Two lens holders in a microscope objective need a trimmed distance between them, because small errors in the glass are corrected by changing it. An estimated 0.01 mm shifts the image error by 0.02 wave.

- Nominal gap: 0.5 mm, finally chosen for each objective on test.
- Holder in front: flat rear face, 16.5 to 19.7 mm in diameter.
- Holder behind: flat front face out to 19.7 mm, with a 16 mm neck that passes forward through the gap.
- Both holders are centred by a 20.00 mm bore, and nothing in the gap may disturb that.
- Thrust: 50 N when the tip is hit.
- Close to the light path.
- 3,000 fitted a year, plus a stock of other thicknesses.

A plain flat ring does this, exchanged for a thicker or thinner one on test. It is turned from brass, lapped so that its faces are parallel, and blackened against stray light.

The outside is 19.8 mm, 0.1 mm clear of the bore all round, so the ring centres nothing and drops in easily. The 16.5 mm hole matches the front holder and clears the neck by 0.25 mm. The faces carry the thrust over about 91 mm², so 50 N gives 0.55 MPa, and the ring's thickness hardly changes.

The model, in FreeCAD:

```python
"""Spacer."""

import FreeCAD as App
import Part
from FreeCAD import Vector

CLEAR = 0.2
CELL_D = 20
FRONT_BORE = 16.5
SPACER_L = 0.5

SPACER_D = CELL_D - CLEAR

outside = Part.makeCylinder(SPACER_D / 2, SPACER_L)
inside = Part.makeCylinder(FRONT_BORE / 2, SPACER_L + 2, Vector(0, 0, -1))

result = outside.cut(inside)
Part.show(result)
```
